Lower front bodywork for a pallet robot, 100 a year.

- Datum: floor, midway between the driven wheels; the front is at -y.
- It follows the robot's outline: sides at x = ±463 from y = -495 forward, 70 mm corner radii, then a front swept 3 degrees to y = -662 at x = ±179. Between x = ±155 the front steps back to y = -642.
- Above it lies a plate with its underside at 94 mm. Ground clearance: at least 20 mm.
- Corner lights: 24 mm high, centred 62 mm up, from x = ±317 on the front round to y = -510 on the sides.
- Service plate: 250 x 59 mm, in the middle of the step, centred 59.5 mm up. A steel bracket behind joins both ends of its opening.
- Fixing: four steel lugs, spot-welded behind at x = ±205 and ±285, are screwed to the frame's floor plate. The edge of that plate, from 27 to 32 mm up, lies 1 mm behind the skirt.
- Takes kicks and trolley bumps.

Kicks and bumps call for steel, and one piece from seam to seam avoids joints at the corners, where most knocks land. I use 2 mm DC01, which bends well. All openings are laser cut in the flat, so only bending and one welded bar remain.

The strip is 69 mm high, from 25 to 94 mm above the floor. The step is made by two bends of about 40 degrees at each side, with a 4 mm inside radius, twice the thickness. The corners are rolled to 70 mm.

The light openings run right through these rolled corners. They leave 20 mm of steel above and 25 mm below, enough to hold the curve.

The service opening is 252 x 61 mm, 1 mm larger than its plate on every side. That leaves strips of only 4 mm above and below. They are the weak spot: until the bar and the bracket are welded in behind, the part must be handled with care.

The bracket ties only the ends of these strips. At a yield of 200 MPa, a 4 x 2 mm strip held at both ends of 252 mm bends for good at about 17 N in the middle. The lower one meets the floor plate after 1 mm and springs back, but the upper one alone has nothing to meet and won't take a kick. So a steel bar 4 mm high, 8 mm deep and 296 mm long is welded behind the upper strip, lapping 22 mm past each end of the opening. Short welds along its top edge are ground flush, because the plate above lies there. Strip and bar together have a section modulus of 67 mm³, against 46 mm³ for the full 69 mm of sheet, so the edge above the opening is stronger than sheet without an opening. The model below includes this bar, but not the bracket or the lugs.

The part in build123d (millimetres):

```python
"""Front skirt."""

import math
from build123d import *

HALF_W, HALF_L, CORNER_R = 463, 662, 70
SEAM_Y = 495
NOTCH_Y, NOTCH_X = 642, (155, 179)  # recess in the front skirt: its floor, and the two ends of each flank
SKIRT_Z, SKIRT_T, SKIRT_SWEEP = (25, 94), 2, 3
LIGHT_Z = 62
LIGHT_H = 24
LIGHT_X = 317
LIGHT_Y = 510
BAY_W = 252
BAY_Z = (29, 90)
BAY_BAR = (296, 8)  # length and depth of the bar welded behind the strip above the service opening


def tan(a):
    return math.tan(math.radians(a))


def path(corners, closed=False, shift=0):
    """Lines and arcs through corners (x, y) or (x, y, radius), moved to their left by shift."""
    at, stops = [Vector(c[0], c[1]) for c in corners], []
    for k, (p, c) in enumerate(zip(at, corners)):
        before, after = (p - at[k - 1]).normalized(), (at[(k + 1) % len(at)] - p).normalized()
        if not closed and k in (0, len(at) - 1):
            before = after = after if k == 0 else before
        left = [Vector(-v.Y, v.X) for v in (before, after)]
        turn, middle = math.atan2(before.cross(after).Z, before.dot(after)), (left[0] + left[1]).normalized()
        if len(c) > 2 and c[2]:
            run, sag = c[2] * math.tan(abs(turn) / 2), math.copysign(c[2] * (1 / math.cos(turn / 2) - 1), turn)
            stops.append([p - before * run + left[0] * shift, p + middle * (sag + shift), p + after * run + left[1] * shift])
        else:
            stops.append([p + middle * (shift / math.cos(turn / 2))])
    edges = []
    for stop, following in zip(stops, stops[1:] + stops[:1] * closed):
        if len(stop) == 3:
            edges.append(Edge.make_three_point_arc(*stop))
        if (following[0] - stop[-1]).length > 1e-6:
            edges.append(Edge.make_line(stop[-1], following[0]))
    return edges


def face_up(edges):
    face = Face(Wire(edges))
    return face if face.normal_at().Z > 0 else -face


def band(corners, near, far):
    """The section of a bent strip: what lies from near to far on the left of the line through the corners."""
    a, b = path(corners, shift=near), path(corners, shift=far)
    return face_up([*a, Edge.make_line(a[-1] @ 1, b[-1] @ 1), *reversed(b), Edge.make_line(b[0] @ 0, a[0] @ 0)])


def level(z):
    return Plane.XY.offset(z)


def across(y):
    """The XZ plane at y; extrusions from it run toward -y."""
    return Plane.XZ.offset(-y)


SKIRT_R = 2 * SKIRT_T
CORNER = (HALF_W, -HALF_L + (HALF_W - NOTCH_X[1]) * tan(SKIRT_SWEEP), CORNER_R)
FRONT_LINE = [(NOTCH_X[0], -NOTCH_Y, SKIRT_R), (NOTCH_X[1], -HALF_L, SKIRT_R + SKIRT_T), CORNER]


def on_sweep(x):
    """The point at x on the swept part of an end skirt."""
    return (x, -HALF_L + (abs(x) - NOTCH_X[1]) * tan(SKIRT_SWEEP))


def end_line(half, y):
    """From the left side at y, round the end, to the right side."""
    half = [*half, (HALF_W, y)]
    return [*((-p[0], *p[1:]) for p in reversed(half)), *half]


def light_line(more):
    return [on_sweep(LIGHT_X - more), CORNER, (HALF_W, -LIGHT_Y + more)]


def light_band(more, near, far, r):
    """A strip round the corner, larger than the light's window by more, with its four corners rounded."""
    with BuildPart() as strip:
        with BuildSketch():
            add(band(light_line(more), near, far))
        extrude(amount=LIGHT_H / 2 + more, both=True)
        fillet([e for e in strip.edges() if abs(e.length - (far - near)) < 0.01], r)
    return strip.part


half = FRONT_LINE

with BuildPart() as skirt:
    with BuildSketch(level(SKIRT_Z[0])):
        add(band(end_line(half, -SEAM_Y), 0, SKIRT_T))
    extrude(amount=SKIRT_Z[1] - SKIRT_Z[0])
    window = light_band(0, -1, 4, 5)
    add([Pos(0, 0, LIGHT_Z) * Rot(0, a, 0) * window for a in (0, 180)], mode=Mode.SUBTRACT)
    if half is FRONT_LINE:
        with BuildSketch(across(-NOTCH_Y + 5)):
            with Locations((0, sum(BAY_Z) / 2)):
                RectangleRounded(BAY_W, BAY_Z[1] - BAY_Z[0], 3)
        extrude(amount=10, mode=Mode.SUBTRACT)
        with BuildSketch(level(BAY_Z[1])):  # the bar, as high as the strip
            with Locations((0, -NOTCH_Y + SKIRT_T)):
                Rectangle(*BAY_BAR, align=(Align.CENTER, Align.MIN))
        extrude(amount=SKIRT_Z[1] - BAY_Z[1])

result = skirt.part
```
